- **Job:** hold the left end of a press beam down on its guide post, yet let the beam grow lengthwise as it warms. If it couldn't slide, it would spread the two posts and bind their bushes.
- **Post:** 16 mm across, with an M8 thread 20 deep in its end. That end face is the datum.
- **Beam:** aluminium, its posts 244 apart. It lies on the datum with a web 9 thick, pierced by a 12.5 hole. Above the web is a counterbore of 17.5.
- **Freedom wanted:** at least 0.6 mm each way along the beam, and 0.1 to 0.2 of lift.
- **Load:** the post pulls the beam down with half of 880 N.
- **Surroundings:** vacuum, with traces of battery electrolyte.
- **Quantity:** 200 a year.

A screw tightened straight onto the beam would clamp it. This sleeve stands on the post instead and carries the screw's preload, while its flange only keeps the beam from lifting.

- **Play in height:** the flange's underside is 9.15 above the foot, over a web of 9, so 0.15 stays free as long as the screw doesn't crush the sleeve (see Preload). Foot and flange are turned in one chucking, because that distance matters most.
- **Float:** the body is 11.0 in a 12.5 hole, 0.75 each way when central. But the bore's play round the screw can put it 0.1 off. A body of 11.2 would then have 0.55 left one way and miss the 0.6 wanted by 0.05; this one keeps at least 0.65. Aluminium over 244 mm grows 244 x 0.000023 = 0.0056 mm per kelvin, so this covers about 115 K.
- **Flange:** 16 across, which leaves 0.75 each way in the counterbore, as much as the body has in its hole. It is 1.5 thick. There 440 N shears 3.14 x 11.0 x 1.5 = 52 mm², or 8 MPa.
- **Bore:** 8.2, close round an M8 screw, to keep the sleeve central within 0.1.
- **Preload:** tighten the screw to 8 N m, with a medium thread locker. That pulls about 8 / (0.2 x 0.008) = 5000 N, far above the 440 N, and puts about 120 MPa on the body's 42 mm². The 25 N m usual for an M8 screw of class 8.8 would pull 15,600 N, or 370 MPa. Stainless 303 yields from about 190 MPa, so the sleeve would shorten and the beam could be clamped.

Stainless 303 turns easily and needs no coating that could alter the play.

CAD program (build123d, mm):

```python
"""Beam sleeve. Stands on the left post and takes its screw's preload off the beam."""

from build123d import *

POST_SEAT = 3
FLOAT_SINK = 10
FLOAT_PLAY = 0.15
SLEEVE_BORE, SLEEVE_D, SLEEVE_FLANGE, SLEEVE_FLANGE_T = 8.2, 11, 16, 1.5
BEAM_H = 22
SLEEVE_L = BEAM_H - FLOAT_SINK - POST_SEAT + FLOAT_PLAY + SLEEVE_FLANGE_T


def round_step(d, z0, z1, mode=Mode.ADD):
    with Locations((0, 0, (z0 + z1) / 2)):
        Cylinder(d / 2, abs(z1 - z0), mode=mode)


with BuildPart() as sleeve:
    round_step(SLEEVE_D, 0, SLEEVE_L)
    round_step(SLEEVE_FLANGE, SLEEVE_L - SLEEVE_FLANGE_T, SLEEVE_L)
    Hole(SLEEVE_BORE / 2)

result = sleeve.part
```
